On a clean-room aiming head, a rotating height nut sits in a well in a block; this part keeps it there and locks it once set. From the block's top face, the well goes down 12.3 mm and has an M33 x 1.5 thread 9.5 mm deep. It holds a 28 mm bearing and, on top of that, the nut's 24 mm flange, which ends 0.7 mm above the face and needs 0.1 mm of end play. The nut's 15 mm neck rises to a knob whose 25.4 mm hub starts 21.7 mm above the face. Screw heads in the face leave a radius of 20.8 mm free. With no paddle fitted, about 100 N of the head's weight hangs on the flange through this part. Make 60 a year.

Everything here but the set screw's hole is round and on one axis, so I turn it from 6061-T6, drill and tap that hole from the side, then tumble and black anodise it.

An M33 x 1.5 spigot, 8 mm long, screws into the well until the shoulder seats on the block. A 2.5 mm relief behind the thread lets it seat fully. The 28.5 mm recess clears the bearing and ends 0.8 mm above the shoulder, which sets the flange's nominal 0.1 mm of play. The spigot's wall is only about 1.2 mm at the relief, enough for 100 N.

The body is 38 mm across, inside the screw heads, and 24 mm high. A 27 mm cup in its top, 3 mm deep, lets the knob's hub dip in with 0.7 mm to spare below.

One radial M5 thread at mid-height takes a brass-tipped set screw, which grips the nut's neck without scoring it. The neck's bore is 15.2 mm.

The part in build123d (millimetres):

```python
"""Lock collar. z = 0 is the face on the block; a set screw in its side locks the height nut."""

from build123d import *

END_PLAY = 0.1  # of the height nut
M5 = 5
THREAD_CHAMFER = 1
BLOCK_H = 41.3
WELL_Z = 29  # floor of the block's well
RIM_T = 4
COLLAR_D, COLLAR_H, COLLAR_CHAMFER = 38, 24, 0.8
COLLAR_CUP_D, COLLAR_CUP, COLLAR_BORE, COLLAR_ROOM = 27, 3, 15.2, 28.5  # room for the knob's hub, the nut and the bearing
M33 = 33
SPIGOT_L = 8
RELIEF_W = 2.5
THRUST_H = 9  # height
ON_FLOOR = (Align.CENTER, Align.CENTER, Align.MIN)
HANGING = (Align.CENTER, Align.CENTER, Align.MAX)


def facing(origin, outward):
    return Plane(origin, z_dir=outward).location


RIM_Z = WELL_Z + THRUST_H
COLLAR_ROOF = RIM_Z + RIM_T + END_PLAY - BLOCK_H

with BuildPart() as collar:
    Cylinder(COLLAR_D / 2, COLLAR_H, align=ON_FLOOR)
    chamfer(collar.edges().filter_by(GeomType.CIRCLE), COLLAR_CHAMFER)
    Cylinder(M33 / 2, SPIGOT_L, align=HANGING)
    chamfer(collar.edges().sort_by(Axis.Z)[0], THREAD_CHAMFER)
    with Locations((0, 0, -RELIEF_W / 2)):
        Cylinder(M33 / 2, RELIEF_W, mode=Mode.SUBTRACT)
        Cylinder(M33 / 2 - THREAD_CHAMFER, RELIEF_W)
    with Locations((0, 0, COLLAR_H)):
        CounterBoreHole(COLLAR_BORE / 2, COLLAR_CUP_D / 2, COLLAR_CUP)
    with Locations(facing((0, 0, -SPIGOT_L), (0, 0, -1))):
        Hole(COLLAR_ROOM / 2, SPIGOT_L + COLLAR_ROOF)
    with Locations(facing((COLLAR_D / 2, 0, COLLAR_H / 2), (1, 0, 0))):
        Hole(M5 / 2, COLLAR_D / 2)

result = collar.part
```
